- Locks a drone's folding arm open. It is turned by hand, with wet gloves, many times a day. Datum: the joint face, x outboard, mm.
- Inboard it screws onto an M50 × 2 thread, cut to 49.88, from x = −1.3 to −13; a block begins at −18.
- Outboard it pulls on the arm's flange, 47.5 across, whose back is at x = 6, through a wave spring 44.4 × 47.4, 1.5 high when flat.
- Behind the flange the arm is 44 across up to x = 49, then 40. An O-ring, 44 × 1.5, should seal there and add drag.
- A sprung catch with a 90° vee tooth, 1.15 deep with a flat tip 0.5 wide, meets its inboard end at radius 27. Steps of travel: under 0.05.
- Thrust bends the joint by 46 N m.
- 1,200 a year.

Grip comes almost free if the bar already has ribs, so I start from a 6063 extrusion: 54 mm across, with six pads of five ribs out to 56 mm. Nine turned rings cross the ribs and stop short of the wall beneath.

Inside, a plain pilot of 50.6 mm leads onto 12 mm of thread. A shoulder at x = 7.5 mm presses the spring flat against the flange. The neck slides on the arm at 44.2 mm and holds the O-ring in a groove; beyond it the bore opens to 50 mm to save weight.

At the thread's root the wall is just under 2 mm, yet 46 N m bends that ring by only 12 MPa.

The inboard end has 48 vee notches. One notch is 2 / 48 = 0.04 mm of travel. The sleeve is hard anodised, with its thread cut 0.12 mm over size to make room, and sealed with PTFE so that it turns easily.

The part in build123d (millimetres):

```python
"""Lock sleeve. A plain pilot leads it onto the thread, and bears the notches for the catch."""

import math
from build123d import *

def sin(degrees):
    return math.sin(math.radians(degrees))


def cos(degrees):
    return math.cos(math.radians(degrees))


def polar(radius, degrees):
    return radius * cos(degrees), radius * sin(degrees)


LOCK_D = 50
LOCK_PITCH = 2
LOCK_ALLOWANCE = 0.12  # the socket's thread is cut so much under, and the sleeve's so much over; of the 0.24 their coats take up 0.16
END_FLANGE = (47.5, 6)
WAVE_SPRING = (44.4, 47.4, 1.5)  # behind the flange; it lies flat under 180 N, before the sleeve is hand-tight
SLEEVE_X, SLEEVE_D, SLEEVE_ROOT, SLEEVE_RING, SLEEVE_NECK, SLEEVE_TAIL = (-13, 47), 56, 54, 7, (44.2, 17), 50
SLEEVE_PADS, SLEEVE_RIBS, RIB_PITCH, SLEEVE_PILOT = 6, 5, 10.5, (50.6, 2)
GRIP_FROM, GRIP_PITCH, GRIP_COUNT, GRIP_GROOVE = -5, 5, 9, (54.4, 1.1)  # rings across the ribs: diameter and width
SEAL_X, SEAL_GROOVE = 12.5, (46.4, 2)  # for O-ring 44 x 1.5
NOTCHES, NOTCH_DEEP = 48, 1.5  # square vees, 0.04 of the sleeve's travel apart


class Turned(BasePartObject):
    """A turned shape from its diameters and their places along the axis."""

    def __init__(self, profile, axis=Axis.Z, mode=Mode.ADD):
        outline = [(d / 2, 0, at) if axis == Axis.Z else (at, 0, d / 2) for d, at in profile]
        super().__init__(Solid.revolve(Face(Wire.make_polygon(outline)), 360, axis), mode=mode)


def outline(points):
    """A face inside the points, whichever way they run round."""
    area = sum(p[0] * q[1] - q[0] * p[1] for p, q in zip(points, points[1:] + points[:1]))
    return Face(Wire.make_polygon(points if area > 0 else points[::-1]))


LOCK_FEMALE = LOCK_D + LOCK_ALLOWANCE
SLEEVE_MINOR = LOCK_FEMALE - 1.1 * LOCK_PITCH
SLEEVE_THREAD, SLEEVE_SHOULDER, SLEEVE_BAND = (SLEEVE_X[0] + SLEEVE_PILOT[1], 1), END_FLANGE[1] + WAVE_SPRING[2], SLEEVE_ROOT - 0.4
GRIP_RINGS = [GRIP_FROM + k * GRIP_PITCH for k in range(GRIP_COUNT)]
SLEEVE_MOUTH = [(SLEEVE_D - 1, SLEEVE_X[0]), (SLEEVE_D + 1, SLEEVE_X[0] + 1)]
SLEEVE_BACK = [(SLEEVE_BAND - 1.2, SLEEVE_X[1]), (SLEEVE_BAND, SLEEVE_X[1] - 0.6), (SLEEVE_BAND, SLEEVE_X[1] - SLEEVE_RING),
               (SLEEVE_D + 1, SLEEVE_X[1] - SLEEVE_RING - (SLEEVE_D + 1 - SLEEVE_BAND) / 2)]


def sleeve_section():
    """Six pads of five ribs."""
    points = []
    for pad in range(SLEEVE_PADS):
        for rib in range(SLEEVE_RIBS):
            middle = 360 * pad / SLEEVE_PADS + RIB_PITCH * (rib - (SLEEVE_RIBS - 1) / 2)
            points += [polar(d / 2, middle + off) for d, off in ((SLEEVE_ROOT, -4), (SLEEVE_D, -2.5), (SLEEVE_D, 2.5), (SLEEVE_ROOT, 4))]
    return points


(start, end), groove, pilot = SLEEVE_X, SEAL_GROOVE, SLEEVE_PILOT[0]
with BuildPart() as sleeve:
    with BuildSketch(Plane.YZ.offset(start)):
        Polygon(*sleeve_section(), align=None)
    extrude(amount=end - start)
    Turned([(0, start), *SLEEVE_MOUTH, *SLEEVE_BACK[::-1], (0, end)], Axis.X, Mode.INTERSECT)
    Turned([(0, start), (pilot, start), (pilot, SLEEVE_THREAD[0]), *[(LOCK_FEMALE, x) for x in SLEEVE_THREAD], (SLEEVE_MINOR, SLEEVE_THREAD[1]),
            (SLEEVE_MINOR, SLEEVE_SHOULDER), (SLEEVE_NECK[0], SLEEVE_SHOULDER), (SLEEVE_NECK[0], SEAL_X - groove[1] / 2), (groove[0], SEAL_X - groove[1] / 2),
            (groove[0], SEAL_X + groove[1] / 2), (SLEEVE_NECK[0], SEAL_X + groove[1] / 2), SLEEVE_NECK, (SLEEVE_TAIL, SLEEVE_NECK[1]),
            (SLEEVE_TAIL, end), (0, end)], Axis.X, Mode.SUBTRACT)
    with Locations([(x, 0, 0) for x in GRIP_RINGS]):
        Turned([(d, side * GRIP_GROOVE[1] / 2) for d, side in ((GRIP_GROOVE[0], -1), (SLEEVE_D + 1, -1), (SLEEVE_D + 1, 1), (GRIP_GROOVE[0], 1))], Axis.X, Mode.SUBTRACT)
    with Locations([Pos(start, 0, 0) * Rot(360 * k / NOTCHES, 0, 0) * Pos(0, SLEEVE_ROOT / 2, 0) for k in range(NOTCHES)]):
        Box(NOTCH_DEEP * math.sqrt(2), 5, NOTCH_DEEP * math.sqrt(2), rotation=(0, 45, 0), mode=Mode.SUBTRACT)

result = sleeve.part
```
